This is the front body cover of a cleaning robot, over its steering motor. 400 a year, and the tool must stay cheap.

Datum: steering axis on the ground; y to the rear, z up. The frame's side plates begin at y = 30, outer faces x = ±282. Side panels start at x = ±288. A steel floor closes the space below at z = 538. The lid behind lies in a plane rising 26.5° to the rear through z = 955 at y = 0. Its sides are bevelled from x = ±268, and lie 24 below that plane, measured square to it, at x = ±286. Its front edge is at y = 30, with a tongue 154 wide reaching y = -38.

You are held on a bracket face 216 wide, leaning back 18.5° from vertical through y = -259, z = 540. Up that face from there: M5 screws at x = ±80, 135 and 262 up; cables at x = 0, 60 and 232 up; a camera with a 108 × 14 mounting bar and a 76 × 26 body, 308 up. Spacers of a trim panel press on you at the screws.

Splash water and knocks, 5 to 40 °C.

At 575 × 430 × 290 mm and 400 a year, an injection tool would not pay. I form the cover from ABS over a single-sided tool, with a 4 mm wall, and rout and drill it afterwards.

The tub's open side faces the rear, so it leaves the tool along y. The sides have 1.5° of draft and are widest at the rear, 575 mm, just inside the side panels. Outer edges have 10 mm radii, so the sheet is not drawn thin over sharp corners. Flat cheeks run back from the front face.

The rear edge is cut at y = 26, 4 mm short of the side plates, and the lower edge at z = 538. The top follows the lid's plane and its bevelled sides. A notch 160 mm wide gives the tongue 3 mm at each side.

A 124 × 42 mm window passes the camera with its bar. Four 5.5 mm holes take the screws, where the wall is clamped flat between spacers and bracket. Two 24 mm holes pass the cables.

The part in OpenSCAD (millimetres):

```openscad
// Nose.

$fn = 48;
EDGE_STEPS = 8;  // facets across a rounded edge

CLEAR_5 = 5.5;  // clearance hole

WALL = 4;
SLOPE_ANGLE = 26.5;
FACE_ANGLE = 71.5;
// frames: origin and tilt about x
SLOPE = [[0, 0, 955], SLOPE_ANGLE];
FACE = [[0, -274, 545], FACE_ANGLE];
HERE = [[0, 0, 0], 0];
SHOULDER_X = 268;
SHOULDER_OUT = 286;
SHOULDER_DROP = 24;
EDGE_R = 10;
NOSE_Z = 538;
NOSE_END = 26;
NOSE_X = 287.5;
NOSE_GAP = 12;
SIDE_DRAFT = 1.5;
TONGUE_X = 77;
FASCIA_STUDS = [for (y = [135, 262], s = [1, -1]) [s * 80, y]];
CAMERA_V = 308;
FASCIA_WAYS = [[0, 232], [0, 60]];

function way(frame, v) =
    let (c = cos(frame[1]), s = sin(frame[1]))
    [v.x, v.y * c - v.z * s, v.y * s + v.z * c];

function point(frame, v) = frame[0] + way(frame, v);

// A plane is its outward unit normal and its distance from the origin.
function facet(frame, origin, normal) =
    let (n = way(frame, normal) / norm(normal))
    [n, n * point(frame, origin)];

function facets(frame, origin, normal) =
    [for (s = [1, -1])
        facet(frame, [s * origin.x, origin.y, origin.z],
              [s * normal.x, normal.y, normal.z])];

function behind(v, planes) =
    len([for (p = planes) if (p[0] * v > p[1] + 1e-6) 1]) == 0;

// Corners of the convex body behind the planes, each with the normals that meet there.
function corners(planes) =
    let (last = len(planes) - 1)
    [for (i = [0 : last - 2], j = [i + 1 : last - 1], k = [j + 1 : last])
        let (
            a = planes[i], b = planes[j], c = planes[k],
            det = a[0] * cross(b[0], c[0])
        )
        if (abs(det) > 1e-6)
            let (v = (a[1] * cross(b[0], c[0])
                    + b[1] * cross(c[0], a[0])
                    + c[1] * cross(a[0], b[0])) / det)
            if (behind(v, planes)) [v, a[0], b[0], c[0]]];

// Triangles, as runs of three points, on the ball's patch between a corner's normals.
function patch(corner, r) =
    [for (i = [0 : EDGE_STEPS - 1], j = [0 : EDGE_STEPS - 1 - i], t = [[0, 0], [1, 0], [0, 1]])
        let (
            p = i + t[0],
            q = j + t[1],
            n = p * corner[1] + q * corner[2] + (EDGE_STEPS - p - q) * corner[3]
        )
        corner[0] + r * n / norm(n)];

// The convex body behind the planes, with edges of that radius; inset gives the room inside a wall.
module faceted(planes, radius, inset = 0) {
    core = [for (p = planes) [p[0], p[1] - radius]];
    points = [for (c = corners(core), v = patch(c, radius - inset)) v];
    hull()
        polyhedron(points, [for (i = [0 : 3 : len(points) - 3]) [i, i + 1, i + 2]]);
}

module rounded(low, high, r) {
    translate(low + [r, r])
        offset(r = r)
            square(high - low - [2 * r, 2 * r]);
}

module bores(diameter, spots, start, end) {
    translate(FACE[0])
        rotate([FACE[1], 0, 0])
            for (p = spots)
                translate([p.x, p.y, start - NOSE_GAP])
                    cylinder(d = diameter, h = end - start);
}

module nose_body(inset = 0) {
    low = point(FACE, [107, 0, -NOSE_GAP]);
    high = point(FACE, [141, 350, -NOSE_GAP]);
    cheek = cross([283, -134, 540] - low, high - low);
    faceted(concat(
        [facet(FACE, [0, 0, -NOSE_GAP], [0, 0, 1]),
         facet(SLOPE, [0, 0, 0], [0, 0, 1])],
        facets(SLOPE, [SHOULDER_X, 0, 0], [SHOULDER_DROP, 0, SHOULDER_OUT - SHOULDER_X]),
        facets(HERE, low, cheek),
        facets(HERE, [NOSE_X, NOSE_END, 0], [1, -tan(SIDE_DRAFT), 0]),
        [facet(HERE, [0, -270, NOSE_Z - 15], [0, -0.1, -1]),
         facet(HERE, [0, NOSE_END + 40, 0], [0, 1, 0])]
    ), EDGE_R, inset);
}

// Room for the lid's tongue, and the camera's window.
module nose_cuts() {
    z = point(FACE, [0, CAMERA_V, -NOSE_GAP]).z;
    translate([0, 0, 900])
        linear_extrude(height = 100)
            rounded([-TONGUE_X - 3, -42], [TONGUE_X + 3, 60], 8);
    rotate([90, 0, 0])
        translate([0, 0, 100])
            linear_extrude(height = 120)
                rounded([-62, z - 21], [62, z + 21], 8);
}

module nose() {
    difference() {
        intersection() {
            nose_body();
            translate([-300, -300, NOSE_Z])
                cube([600, 300 + NOSE_END, 1000 - NOSE_Z]);
        }
        nose_body(WALL);
        nose_cuts();
        bores(CLEAR_5, FASCIA_STUDS, -6, 1);
        bores(24, FASCIA_WAYS, -6, 1);
    }
}

nose();
```
